- Gives a removable screen panel something solid to be screwed to, behind a console face only 1.52 mm thick.
- Zero: the rail's mid-length, measured along the sloping face.
- Panel: holes for M5 at ±115, on a line 7.9 mm from the console's side wall. Panel, spacer and face together are 5.8 mm thick; the screws are 16 mm long.
- Side wall: holes for M5 at ±80, on a line 7.9 mm behind the face. The wall is 1.52 mm; the screws are 12 mm long.
- Free length behind the face: from -125 to +127.
- It goes in through a window after the console is coated.
- Holds about 3 kg of panel and screen, often taken off. Dry side. 100 a year.

A thread in 1.52 mm sheet has two turns at most and would soon strip under a panel that is often removed. A solid bar gives both rows of screws about 10 mm of thread, twice their diameter.

I use 15.875 mm square 6061 bar from stock. Both hole lines then fall on its centre, and two of its faces lie flat against face and side wall. It is sawn to 246 mm, drilled, tapped and tumbled, with no milling.

The four M5 holes go right through, which makes tapping simple. The pairs cross at right angles but lie 35 mm apart along the bar, so no screw meets another. The outer holes' centres lie 8 mm from the bar's ends.

Since the rail is screwed in and not welded, the coating can't clog its threads, and a worn one can be changed. The bar stays bare, as it sits on the dry side.

CAD program (build123d, mm):

```python
"""Upper rail."""

from build123d import *

X = Vector(1, 0, 0)
Z = Vector(0, 0, 1)
SIDES = (-1, 1)
RAIL = 15.875
UPPER_RAIL = (246, 115, 80)


def boss(starts, way, d, length, mode=Mode.ADD):
    with Locations([Plane(start, z_dir=way) for start in starts]):
        Cylinder(d / 2, length, align=(Align.CENTER, Align.CENTER, Align.MIN), mode=mode)


def bore(starts, way, d, depth):
    boss(starts, way, d, depth, Mode.SUBTRACT)


def pierce(middles, way, d, length=60):
    bore([Vector(m) - way * (length / 2) for m in middles], way, d, length)


def rail(length, panel, side):
    with BuildPart() as p:
        Box(RAIL, length, RAIL)
        pierce([(0, s * panel) for s in SIDES], Z, 5)
        pierce([(0, s * side) for s in SIDES], X, 5)
    return p.part


result = rail(*UPPER_RAIL)
```
